- Turns the gripping levers of a robot hand. Two of these shafts mesh with each other at 51 mm centres, and one is also driven by a pinion.
- Pinion: 19 teeth, module 1.5, 20°, 9 mm wide, hardened, at 39.75 mm centres; 15 N m, 22.5 N m at peak. Half the torque goes on to the second shaft.
- Datum: the toothed end's inner face, positive outward.
- Bronze bushes of 12 mm bore: -0.5 to -8.5 mm, and -110.5 to -118.5 mm.
- Levers, 32 mm wide with a 12 mm bore: on one shaft two, centred at -25.5 and -93.5 mm; on the other one, at -59.5 mm. They must not slip.
- Cover over the teeth: 28.5 mm radius, floor at +9.5 mm.
- Swings through 74°, greased, indoors.
- 20 a year.

The pinion sets the module: 51 mm centres at module 1.5 give 34 teeth on both shafts. Tooth force is 15 / 0.01425 = 1,053 N, and the flank pressure is 190 × 2.5 × √(1,053 / (9 × 28.5) × 53/34) = 1,200 MPa. Only hardened flanks last at that, so I use 16MnCr5: turned, hobbed, case-hardened, with ground journals.

Gear and shaft are one piece, so no key is needed in a 12 mm shaft. The teeth are 9 mm wide and clear the cover's floor by 0.5 mm. The shaft is 11.96 mm across and reaches to -119 mm, through both bushes. A 0.4 mm taper eases the corner at the gear.

Three 4 mm cross holes take pins for the levers. All three are in every shaft, so one piece serves either place. At a hole, the 20.1 N m peak gives 20,100 / 241 mm³ = 83 MPa in torsion.

The part in build123d (millimetres):

```python
"""Gear shaft."""

import math
from build123d import *

UP = (0, 0, 1)
AFT = (1, 0, 0)
STANDING = (Align.CENTER, Align.CENTER, Align.MIN)
GEAR_MODULE = 1.5
GEAR_TEETH = 34
PLAY = 0.04  # the shaft in its bushes and levers, on the diameter
LEAD_IN = 0.6


def pair(half, middle=0):
    return (middle - half, middle + half)


def polar(r, angle, centre=(0, 0)):
    return (centre[0] + r * math.cos(math.radians(angle)), centre[1] + r * math.sin(math.radians(angle)))


def frame(origin, z_dir, x_dir=None):
    return Plane(origin, x_dir=x_dir or (AFT if abs(Vector(z_dir).X) < 0.3 else UP), z_dir=z_dir).location


def bore(diameter, depth, spot, way):
    with Locations(frame(spot, way)):
        Cylinder(diameter / 2, depth, align=STANDING, mode=Mode.SUBTRACT)


def outline(points, mode=Mode.ADD):
    area = sum(a[0] * b[1] - b[0] * a[1] for a, b in zip(points, [*points[1:], points[0]]))
    Polygon(*(points if area > 0 else points[::-1]), align=None, mode=mode)


def corners(sketch, inside):
    """The inside or the outside corners of a sketch's outline."""
    face, found = sketch.face(), []
    for vertex in face.vertices():
        point, near = Vector(vertex), []
        for edge in face.edges():
            near += [edge.position_at(abs(end - 0.3 / edge.length)) for end in (0, 1) if (edge.position_at(end) - point).length < 1e-4]
        middle = sum(near, Vector()) / len(near)
        if len(near) == 2 and (middle - point).length > 0.01 and not edge_is_seam(face, point) and face.is_inside(middle) != inside:
            found.append(vertex)
    return found


def edge_is_seam(face, point):
    return any(edge.is_closed and (edge.position_at(0) - point).length < 1e-4 for edge in face.edges())


def turned(points, lead_in=LEAD_IN):
    """The half section (radius, z) of a turned piece, with a lead-in on each square outside corner."""
    with BuildSketch(Plane.XZ) as section:
        outline(points)
        if lead_in:
            chamfer([v for v in corners(section, False) if v.X > 0], lead_in)
    return section.sketch


PALM_Y = 51
CHEEK = 6
GEAR_WIDTH, BACKLASH, GEAR_Y = 9, 0.1, -PALM_Y - CHEEK - 2.5
FINGER_Y = 34
FINGER_SHAFT = 12
FINGER_PIN = (4, 28)
JOURNAL_ROOT = 0.4  # eases the corner between a gear and its journal


def gear(teeth):
    """Involute teeth of 20 degrees, one of them on the x axis."""
    pitch = GEAR_MODULE * teeth / 2
    base, tip, root = pitch * math.cos(math.radians(20)), pitch + GEAR_MODULE, pitch - 1.25 * GEAR_MODULE

    def half(r):
        involute = lambda angle: math.tan(angle) - angle
        return math.degrees((math.pi * GEAR_MODULE - BACKLASH) / (4 * pitch) + involute(math.radians(20)) - involute(math.acos(min(base / r, 1))))

    radii, edges = [root + (tip - root) * k / 5 for k in range(6)], []
    for k in range(teeth):
        angle, step = 360 * k / teeth, 360 / teeth
        up, down = ([polar(r, angle + way * half(r)) for r in radii] for way in pair(1))
        edges += [Edge.make_spline([Vector(p) for p in up]), Edge.make_three_point_arc(up[-1], polar(tip, angle), down[-1]), Edge.make_spline([Vector(p) for p in down[::-1]]),
                  Edge.make_three_point_arc(down[0], polar(root, angle + step / 2), polar(root, angle + step - half(root)))]
    return Face(Wire(edges))


def pin_at(y):
    """A finger's pin, in the frame of its shaft."""
    return frame((-FINGER_PIN[1] / 2, 0, GEAR_Y - y), AFT)


r = (FINGER_SHAFT - PLAY) / 2
with BuildPart() as shaft:
    extrude(gear(GEAR_TEETH), GEAR_WIDTH, dir=UP)
    revolve(turned([(0, 0), (r + JOURNAL_ROOT, 0), (r, -JOURNAL_ROOT), (r, 2 * GEAR_Y + 0.5), (r - 0.5, 2 * GEAR_Y), (0, 2 * GEAR_Y)], 0), Axis.Z)
    for y in (0, *pair(FINGER_Y)):
        bore(FINGER_PIN[0], FINGER_PIN[1], pin_at(y).position, AFT)

result = shaft.part
```
